This hub is the fixed side of an exoskeleton's driven hip: the thigh swings round it from 17 degrees back to 103 forward. From the hip axis, an 18 mm axle passes through it between bearings 17 mm apart; behind, a 12 mm shoulder screw with an M10 end enters it from the rear at 56 mm, and an 8 mm stop pin for sideways swing stands 18 mm above that screw. The drive is anchored in the thigh, 293 mm down and 12 forward; its 12 mm rod, flattened to a 6 mm thick eye from 17 mm short of its 6 mm pin, pushes or pulls with 2 kN, and the drive's length runs from 260 to 326 mm. The thigh also carries an 8 mm pin, 26 mm down its line from the axis, to end its swing; one-legged stance puts 62 N m on the sideways stop. We need 80 a year.

A crank that turns through 120° on 66 mm of stroke is 33 / sin 60° = 38 mm long. It stands square to the drive at mid-swing, so the lever is 38 mm there and 19 at both ends.

The hub is milled from 7075-T6, 16 mm thick, which leaves 0.5 mm to each bearing. A 6.4 mm slot takes the drive's eye between cheeks of 4.8 mm; the pin presses on them with 2,000 / (2 × 4.8 × 6) = 35 MPa. A cut-out in the disc lets the rod pass as the thigh swings. An arc slot, 8.4 mm wide, meets the thigh's pin at both ends of travel.

The neck is 37 mm high to hold the stop pin above the screw. The stance loads that pin with 62 / 0.018 = 3.4 kN, so it sits 14 mm deep. The screw's shoulder goes in 19 mm. Beside it only 2 mm of wall remain, the place to watch in tests.

The part in CadQuery (millimetres):

```python
"""Hip hub. The origin lies on the hip axis, in the middle of the hub's thickness; x points down, y backward and z to the wearer's left."""

from math import cos, degrees, radians, sin
import cadquery as cq

HIP_REACH = 83
RANGE = {"hip flexion": (-17, 103)}
PITCH = {2: 0.4, 2.5: 0.45, 3: 0.5, 4: 0.7, 5: 0.8, 6: 1, 8: 1.25, 10: 1.5}
LEAD = 0.4  # lead-in of bores and shaft ends
DOWEL, DOWEL_PRESS = 6, 0.02  # hardened stop pins and crank pins, ISO 8734 m6, and how much smaller their holes are reamed
DOWEL_HOLE = DOWEL - DOWEL_PRESS
BUSH_FLANGE = 1
SPRING_WASHER = 1  # fitted height of the curved washer that takes up an abduction hinge's end play
SWIVEL_FRONT = 26
HIP_BOSS = 38
STOP_PIN = 8
HIP_STOP_R = 18
HIP_SCREW = {"d": 12, "length": 60, "thread": 10, "tapped": 18.5, "boss": HIP_BOSS, "neck": HIP_REACH - SWIVEL_FRONT - BUSH_FLANGE}
HUB_T = 16
HIP = {"stop": 26, "pin": 8, "seat": 18}
HIP_R = 44
HIP_DRIVE = {"crank": 38, "angle": -132, "fork": -72, "eye": 7.5}
FORK_SLOT = 6.4
REAR = cq.Plane((0, HIP_SCREW["neck"], 0), (-1, 0, 0), (0, 1, 0))


def polar(r, angle):
    return r * cos(radians(angle)), r * sin(radians(angle))


def base():
    return cq.Workplane("XY").workplane(offset=-HUB_T / 2)


def near(body, *points):
    """The upright edges of a plate nearest to these points."""
    edges = body.edges("|Z")
    return body.newObject([edges.edges(cq.selectors.NearestToPointSelector((*p, 0))).val() for p in points])


def stop_slot(radius, start, end, pin):
    """Clears a stop pin by 0.2 on each side, and meets it at these two angles."""
    spare = degrees(0.17 / radius)
    start, end = start + spare, end - spare
    middle, r = (start + end) / 2, pin / 2 + 0.2

    def cap(angle, side):
        (x, y), (dx, dy) = polar(radius, angle), polar(r, angle + side)
        return x + dx, y + dy

    return (
        base()
        .moveTo(*polar(radius + r, start))
        .threePointArc(polar(radius + r, middle), polar(radius + r, end))
        .threePointArc(cap(end, 90), polar(radius - r, end))
        .threePointArc(polar(radius - r, middle), polar(radius - r, start))
        .threePointArc(cap(start, -90), polar(radius + r, start))
        .close()
        .extrude(HUB_T)
    )


def revolved(*points):
    """A round piece about z from its half section (radius, z)."""
    return cq.Workplane("XZ").polyline(points).close().revolve(360, (0, 0, 0), (0, 1, 0)).val()


def bore(d, depth, lead=0, far=0, point=False):
    """A round hole down from the origin; lead and far chamfer its two mouths, point leaves the drill's cone."""
    r = d / 2
    mouth = [(r + lead, 0), (r, -lead)] if lead else [(r, 0)]
    end = [(r, far - depth), (r + far, -depth)] if far else [(r, -depth)]
    return revolved((0, 0), *mouth, *end, (0, -depth - 0.6 * r * point))


def tapped(d, depth):
    """A blind tapped hole, drilled three pitches deeper than its thread."""
    core, floor = round(d - PITCH[d] + 0.01, 1) / 2, depth + 3 * PITCH[d]
    return revolved((0, 0), (d / 2, 0), (d / 2, -depth), (core, -depth), (core, -floor), (0, -floor - 0.6 * core))


low, high = RANGE["hip flexion"]
radius, neck, above = HIP_R - 2, HIP_SCREW["neck"], HIP_STOP_R + 7
crank = polar(HIP_DRIVE["crank"], HIP_DRIVE["angle"])

# A disc with a neck that points backward and takes the abduction screw
hub = base().circle(radius).extrude(HUB_T)
hub = hub.union(base().polyline([(12, 0), (12, neck), (-above, neck), (-above, 0)]).close().extrude(HUB_T))
hub = near(hub, (12, (radius**2 - 144) ** 0.5), (-above, (radius**2 - above**2) ** 0.5)).fillet(6.5)

hub = hub.union(base().center(*crank).circle(8).extrude(HUB_T))
hub = near(hub, *[polar(radius, HIP_DRIVE["angle"] + a) for a in (-10, 10)]).fillet(4)

# the push rod passes here
rod_room = (
    base()
    .polyline([(-16, -18), (-9.6, -22.5), (-9.2, -28.5), (-22, -45), (50, -48), (50, 3.6)])
    .close()
    .extrude(HUB_T)
)
hub = hub.cut(near(rod_room, (-16, -18)).fillet(3.2))
hub = hub.cut(stop_slot(HIP["stop"], -high, -low, HIP["pin"]))

# The fork
fork_slot = (
    cq.Workplane("XY")
    .box(30, 160, FORK_SLOT, centered=(False, True, True))
    .translate((-HIP_DRIVE["eye"], 0, 0))
    .rotate((0, 0, 0), (0, 0, 1), HIP_DRIVE["fork"])
    .translate((*crank, 0))
)
hub = hub.cut(fork_slot)

# Shaft seat and crank pin
hub = hub.cut(bore(HIP["seat"], HUB_T, 0.3, 0.3).translate(cq.Vector(0, 0, HUB_T / 2)))
hub = hub.cut(bore(DOWEL_HOLE, HUB_T, LEAD).translate(cq.Vector(*crank, HUB_T / 2)))

# Abduction screw and stop pin
rear = cq.Location(REAR)
screw_seat = HIP_SCREW["length"] - HIP_SCREW["boss"] - 2 * BUSH_FLANGE - SPRING_WASHER
hub = hub.cut(bore(HIP_SCREW["d"], screw_seat, LEAD).moved(rear))
hub = hub.cut(tapped(HIP_SCREW["thread"], screw_seat + HIP_SCREW["tapped"]).moved(rear))
hub = hub.cut(bore(STOP_PIN - DOWEL_PRESS, 14, LEAD, point=True).moved(rear * cq.Location((HIP_STOP_R, 0, 0))))

result = hub
```
